- Two equal servos sit side by side on one mounting face. Each drives its own large wheel, and both wheels turn about one common axis.
- Wheels: 87 teeth, module 2.5, 20° pressure angle, 222.5 mm outside, 20 mm wide, 145 mm from each motor's axis. One lies 20 to 40 mm from the motors' flange, the other 48 to 68 mm.
- Each motor must clear the wheel that it does not drive.
- Motor shaft: 24 mm, from a 32 mm shoulder 18 mm off the flange to its end at 69.7 mm, with an 8 mm wide key and an M8 thread in the end.
- The motor goes in with its pinion through a 102 mm hole.
- 33 N m at peak, 4,000 rpm, in grease.
- 120 a year, for both motors together.

The wheels lie 28 mm apart in depth, which would normally call for two pinions. One serves both if it is 52 mm long, the whole length of the shaft and 0.3 mm over for the end washer to clamp, with 24 mm of teeth at one end and a 28 mm hub at the other. Put on one way round, the teeth meet the near wheel; turned round, the far one.

The centre distance gives 2 x 145 / 2.5 - 87 = 29 teeth. They overlap the wheel by 2 mm on each side. The hub is 42 mm, which passes the other wheel's rim with almost 13 mm to spare and leaves 5.7 mm over the keyway. The 77.5 mm tips go through the motor's hole. On the way to the far wheel they overlap the near one by 5 mm, so the teeth are slid through its gaps with the motor's brake released, and the far wheel is turned to suit.

A washer and screw in the shaft's end clamp the pinion against the shoulder, so the keyway runs right through and works either way round. Tooth force is 33 / 0.03625 = 910 N, within reach of 42CrMo4 tempered before cutting. The blank is turned, broached, ground in the bore and hobbed last.

CAD program (build123d, mm):

```python
"""Wrist pinion. z = 0 is its toothed end, which lies 18 mm off the motor's flange for the near wheel and, turned round, 70 mm off it for the far one."""

import math
from collections import namedtuple
from build123d import *

def polar(radius, angle):
    return radius * math.cos(math.radians(angle)), radius * math.sin(math.radians(angle))


Teeth = namedtuple("Teeth", "module count z0 z1")
BACKLASH = 0.05
KEYS = {6: (6, 3.5, 2.8), 8: (7, 4, 3.3), 10: (8, 5, 3.3), 12: (8, 5, 3.3)}  # DIN 6885 by width: height, depth in the shaft, depth in the hub
PINION_TEETH = Teeth(2.5, 29, 0, 24)
WRIST_PINION = [(24, 0, 0.5), (77.5, 0, 1), (77.5, 24, 1), (42, 24), (42, 52, 1), (24, 52, 0.5)]


def outline(points, on=Plane.XY):
    """A sketch through (x, y, corner): a positive corner is a chamfer, a negative one a radius."""
    ends = []
    for before, here, after in zip(points[-1:] + points[:-1], points, points[1:] + points[:1]):
        p, size = Vector(here[:2]), here[2] if len(here) > 2 else 0
        a, b = ((Vector(q[:2]) - p).normalized() for q in (before, after))
        half = math.radians(a.get_angle(b)) / 2
        leg = size if size >= 0 else -size / math.tan(half)
        ends.append((p + a * leg, p + (a + b).normalized() * (size - size / math.sin(half)) if size < 0 else None, p + b * leg))
    with BuildSketch(on) as sketch:
        with BuildLine():
            for (start, crown, end), following in zip(ends, ends[1:] + ends[:1]):
                if crown is not None:
                    ThreePointArc(start, crown, end)
                elif start != end:
                    Line(start, end)
                Line(end, following[0])
        make_face()
    return sketch.sketch


def turned(profile, on=Plane.XY, mode=Mode.ADD):
    half = outline([(d / 2, *rest) for d, *rest in profile], Plane(on.origin, on.x_dir, -on.y_dir))
    revolve(half, Axis(on.origin, on.z_dir), mode=mode)


def block(x0, x1, y0, y1, z0, z1, mode=Mode.ADD):
    with Locations(((x0 + x1) / 2, (y0 + y1) / 2, (z0 + z1) / 2)):
        Box(abs(x1 - x0), abs(y1 - y0), abs(z1 - z0), mode=mode)


def hub_keyway(bore, width, z0, z1):
    block(0, bore / 2 + KEYS[width][2], -width / 2, width / 2, z0, z1, Mode.SUBTRACT)


def flank(module, count):
    """Radius and half the tooth's angle, from root to tip, of a 20 degree involute."""
    pitch = module * count / 2
    base, root = pitch * math.cos(math.radians(20)), pitch - 1.25 * module
    roll = lambda r: math.tan(a := math.acos(min(base / r, 1))) - a
    radii = [root + 2.25 * module * k / 6 for k in range(7)]
    return [(r, math.degrees((math.pi * module / 2 - BACKLASH) / (2 * pitch) + roll(pitch) - roll(r))) for r in radii]


def cut_teeth(teeth):
    """Spur teeth, one of them on +x."""
    side = flank(teeth.module, teeth.count)
    rise, fall = [polar(r, a) for r, a in side], [polar(r, 360 / teeth.count - a) for r, a in side]
    with BuildSketch(Plane.XY.offset(teeth.z0)) as gaps:
        with BuildSketch(mode=Mode.PRIVATE) as gap:
            with BuildLine():
                Spline(*rise)
                Spline(*fall)
                Line(rise[0], fall[0])
                Polyline(rise[-1], Vector(rise[-1]) * 2 - Vector(rise[-2]), Vector(fall[-1]) * 2 - Vector(fall[-2]), fall[-1])
            make_face()
        with PolarLocations(0, teeth.count):
            add(gap.sketch)
    extrude(gaps.sketch, teeth.z1 - teeth.z0, dir=(0, 0, 1), mode=Mode.SUBTRACT)


blank = WRIST_PINION
teeth = PINION_TEETH
key = 8

with BuildPart() as gear:
    turned(blank)
    cut_teeth(teeth)
    if key:
        hub_keyway(blank[0][0], key, 0, blank[-1][1])

result = gear.part
```
